- Joins a landing leg to the underside of a drone's hub plate.
- Datum: the point where the leg's axis meets the plate's underside. The leg leans 23.2° from the plate's normal.
- Leg: 19.05 mm tube, its top 18 mm down the axis, held by an M3 cross bolt at 42 mm, square to the plane of the lean.
- Two M5 screws come down through the plate, 8.5 mm either side of the datum in the plane of the lean, and reach 10.4 mm below the plate.
- A thin cover, 2.5 to 4.5 mm below the plate, has a 37 mm hole for this part.
- A hard landing pushes the foot up with 800 N, 498 mm down the axis.
- Spray and mud.
- For 300 machines with four legs: 1,200 a year.

The landing heels the socket on the edge of its face, 17 mm from the datum, with 800 N x (196 - 17) mm = 143 N m. The farther screw then pulls with about 4.9 kN. That is 350 MPa in an M5, near the limit of common stainless screws, so this joint belongs in the drop test. A broad head, 32 mm across, keeps the pull from being higher and still passes the cover's hole.

All but one face is round about the leg's axis. So it is turned from 6061, and the slanted face is then milled with its two threads. They are drilled 13 mm deep, and one of them ends about 2 mm short of the tube's bore.

Below the head a 25 mm sleeve with a 19.2 mm bore grips 37 mm of the leg, on a shoulder that takes the thrust. The M3 bolt keeps the leg in.

The part in CadQuery (millimetres):

```python
"""Leg socket. Stands along its leg; the slanted face lies against the lower plate."""

from math import acos, cos, degrees, radians, sin
import cadquery as cq

CLEAR = {3: 3.4, 4: 4.5, 5: 5.5}  # clearance holes by screw size
PITCH = {3: 0.5, 4: 0.7, 5: 0.8, 6: 1}
LEAD = 0.5  # lead-in chamfer of bores and spigots
LEG_LEAN = 21
LEG_RAKE = 10
LEG_SEAT = 18
LEG_HEAD, LEG_SLEEVE, LEG_BORE, LEG_SCREWS, LEG_TAP, LEG_BOLT = (32, 14), (25, 55), 19.2, 8.5, (11.7, 13), 42
LEG_SECTION = [(0, 8), (LEG_HEAD[0] / 2, 8), (LEG_HEAD[0] / 2, -LEG_HEAD[1]), (LEG_SLEEVE[0] / 2, -LEG_HEAD[1] - 6), (LEG_SLEEVE[0] / 2, -LEG_SLEEVE[1]),
               (LEG_BORE / 2 + LEAD, -LEG_SLEEVE[1]), (LEG_BORE / 2, LEAD - LEG_SLEEVE[1]), (LEG_BORE / 2, -LEG_SEAT), (0, -LEG_SEAT)]
LEG_TILT = degrees(acos(cos(radians(LEG_LEAN)) * cos(radians(LEG_RAKE))))


def lathe(points):
    """A half section (radius, z), revolved about Z."""
    return cq.Workplane("XZ").polyline(points).close().revolve(360, (0, 0), (0, 1))


def blind_thread(body, points, d, threaded, drilled):
    """Cuts the room of tapped blind holes, from the workplane down."""
    return (
        body.pushPoints(points).circle(d / 2).cutBlind(-threaded)
        .pushPoints(points).circle((d - PITCH[d]) / 2).cutBlind(-drilled)
    )


tilt = radians(LEG_TILT)
face = cq.Plane(origin=(0, 0, 0), xDir=(cos(tilt), 0, -sin(tilt)), normal=(sin(tilt), 0, cos(tilt)))

body = (
    lathe(LEG_SECTION)
    .copyWorkplane(cq.Workplane(face))
    .rect(3 * LEG_HEAD[0], 3 * LEG_HEAD[0])
    .cutBlind(LEG_HEAD[0])
)
body = blind_thread(body, [(LEG_SCREWS, 0), (-LEG_SCREWS, 0)], 5, *LEG_TAP)

bolt = cq.Workplane("XZ", origin=(0, 0, -LEG_BOLT)).circle(CLEAR[3] / 2).extrude(LEG_SLEEVE[0], both=True)

result = body.cut(bolt)
```
